Inside a robot's torso, one carrier holds the electronics and also bears the neck and head.

Datum: on the base plate's top face, 2 mm behind its centre, y to the rear.
- Base plate: M4 screws from below at x = ±93, y = -45 and 65.
- Top plate: 160 mm wide, underside 273.5 mm up, M4 screws from above at x = ±67, same y.
- Units (mm): computer 92 × 82 × 116, router 76 × 24 × 96, switch 92 × 26 × 100, terminal block 110 × 30 × 20, amplifier 80 × 50 × 22. Each has a 12 mm lug at both ends of its first size, with M4 screws 6 mm out from the case: two in each of the computer's lugs, 62 mm apart, and one in the middle of each of the others.
- The first three must each come straight out through a rear door, 172 wide and centred 189 mm up. It is 136 high along a wall that leans 26 degrees, which leaves 121 upright.
- Cables enter from both sides, low down.
- A push of 195 N on the head, to the front or the rear, acts 417 mm up.
- Dry, 50 °C outside.
- 150 a year.

The door decides the shape: a U of 3 mm aluminium sheet, open to the rear. It is 160 mm wide and 150 mm deep. Computer, router and switch stand side by side on its front wall with their screws facing the door. They span 147 mm, inside the door's 172, and with their lugs stand up to 116 mm high, inside its 121. The terminal block sits below them and the amplifier on one side wall, with 10 mm holes opposite its screws for the driver.

Laser cutting and bending need no tool of their own at this volume. The lower flanges turn outward to reach the wide screws, and the upper ones turn inward to stay within the top plate. All are 140 mm long and carry pressed-in nuts, so nobody has to hold one.

The push gives 195 × 0.417 = 81 N m, or 370 N on each of two screws 110 mm from the other pair. At 14 mm from the wall the pull spreads at about 45 degrees from each nut, and the flange ends 15 mm beyond the screw, so some 33 mm of flange carries it. In 2 mm sheet this would bend the flange with about 235 MPa, where the sheet (5052-H32) yields near 190, and the flange could stay bent after such a push. The 3 mm sheet brings this down to about 110 MPa. The screws from below are M4 × 10, to reach through the nuts, and the grommets are for a 3 mm wall. A 30 mm hole in each side wall takes a grommet for the cables.

The part in build123d (millimetres):

```python
"""Torso frame. The origin is on the floor under the robot; the brief's datum lies at z = 543, with the same x and y."""

import math
from build123d import *

WALL = 2.5  # formed covers, mean wall after drawing
SHEET = 3  # at 2, a push on the head could bend the lower flanges for good; the bends have the same inside radius
CLINCH = {4: (5.4, 7.9, 2), 6: (8.7, 11, 4)}  # self-clinching nuts: shank, body, height
LIMITER_FLANGE = (12, 1)
CORNERS = [(1, -1), (-1, -1), (1, 1), (-1, 1)]  # front left, front right, rear left, rear right
SIDES = (1, -1)
LUG_L = 12
COMPUTER = (92, 82, 116)
ROUTER = (76, 24, 96)
SWITCH = (92, 26, 100)
AMPLIFIER = (80, 50, 22)
TERMINALS = (110, 30, 20)
TORSO_Z, TORSO_T = 539, 4
PYRAMID = [(636, 173, -221, 219, 12), (828, 118, -143, 126, 12)]
DOOR_Z = 732
MAST_HALF, MAST_FRONT, MAST_REAR, MAST_FLANGE, MAST_SCREWS, UNIT_PITCH = 80, -70, 80, 22, (13, (-45, 65)), 61
TOP_POST = 8
GROMMET_HOLE = 30
DRIVER_HOLE = 10
TOP_Z = PYRAMID[1][0] - WALL - LIMITER_FLANGE[1] - TOP_POST


def place(origin, up=(0, 0, 1), along=None):
    return Plane(origin=origin, x_dir=along, z_dir=up).location


def four(x, y):
    return [(sx * x, sy * y) for sx, sy in CORNERS]


MAST_HOLES, TOP_HOLES = ([(side * (MAST_HALF + way * MAST_SCREWS[0]), y) for y in MAST_SCREWS[1] for side in SIDES] for way in SIDES)
COMPUTER_AT, ROUTER_AT, SWITCH_AT = (place((x, MAST_FRONT + SHEET, DOOR_Z), (0, 1, 0), (0, 0, 1)) for x in (0, UNIT_PITCH, -UNIT_PITCH))
TERMINALS_AT = place((0, MAST_FRONT + SHEET, 616), (0, 1, 0), (1, 0, 0))
AMPLIFIER_AT = place((MAST_HALF - SHEET, 24, 622), (-1, 0, 0), (0, 1, 0))


def lug_holes(size):
    """Two screws hold a narrow unit, four a wide one."""
    x = (size[0] + LUG_L) / 2
    return four(x, size[1] / 2 - 10) if size[1] > 80 else [(x, 0), (-x, 0)]


def unit_screws(*units):
    return [at * Pos(*hole) for at, size in units for hole in lug_holes(size)]


MAST_FITTINGS = {"Computer": (COMPUTER_AT, COMPUTER), "Terminal block": (TERMINALS_AT, TERMINALS), "Amplifier": (AMPLIFIER_AT, AMPLIFIER), "Router": (ROUTER_AT, ROUTER), "Network switch": (SWITCH_AT, SWITCH)}
MAST_UNITS = unit_screws(*MAST_FITTINGS.values())
MAST_DRIVER_HOLES = [at * Pos(0, 0, 2 * (MAST_HALF - SHEET)) for at in MAST_UNITS if abs(at.position.X) > MAST_HALF - 2 * SHEET]  # opposite each screw in a side wall
MAST_GROMMETS = [place((side * MAST_HALF, 0, 574), (side, 0, 0)) for side in SIDES]


def strip(points, thickness, radius):
    """The section of a bent strip whose middle line runs through the points."""
    with BuildSketch() as section:
        with BuildLine():
            FilletPolyline(*points, radius=radius + thickness / 2)
            offset(amount=thickness / 2, side=Side.BOTH, kind=Kind.ARC)
        make_face()
        for end, before in ((points[0], points[1]), (points[-1], points[-2])):  # square ends
            way = Vector(end) - Vector(before)
            with Locations(Location(end, math.degrees(math.atan2(way.Y, way.X)))):
                Rectangle(thickness, 1.2 * thickness, align=(Align.MIN, Align.CENTER), mode=Mode.SUBTRACT)
    return section.sketch


MAST_Z = TORSO_Z + TORSO_T

x, y, bend = MAST_HALF - SHEET / 2, MAST_FRONT + SHEET / 2, 2 * SHEET
with BuildPart() as frame:
    with BuildSketch(Plane.XY.offset(MAST_Z + bend)):
        add(strip([(-x, MAST_REAR), (-x, y), (x, y), (x, MAST_REAR)], SHEET, SHEET))
    extrude(amount=TOP_Z - MAST_Z - 2 * bend)
    with BuildSketch(Plane.XZ.offset(-MAST_REAR)):
        for side in SIDES:  # the lower flanges turn out, the upper ones in
            low, high = MAST_Z + SHEET / 2, TOP_Z - SHEET / 2
            add(strip([(side * (x + MAST_FLANGE), low), (side * x, low), (side * x, high), (side * (x - MAST_FLANGE), high)], SHEET, SHEET))
    extrude(amount=MAST_REAR - MAST_FRONT - 10)
    with Locations(*MAST_UNITS, *[Pos(*p, MAST_Z) for p in MAST_HOLES], *[Pos(*p, TOP_Z) for p in TOP_HOLES]):
        Hole(CLINCH[4][0] / 2, 1.5 * SHEET)
    for d, places in ((GROMMET_HOLE, MAST_GROMMETS), (DRIVER_HOLE, MAST_DRIVER_HOLES)):
        with Locations(*places):
            Hole(d / 2, 1.5 * SHEET)

result = frame.part
```
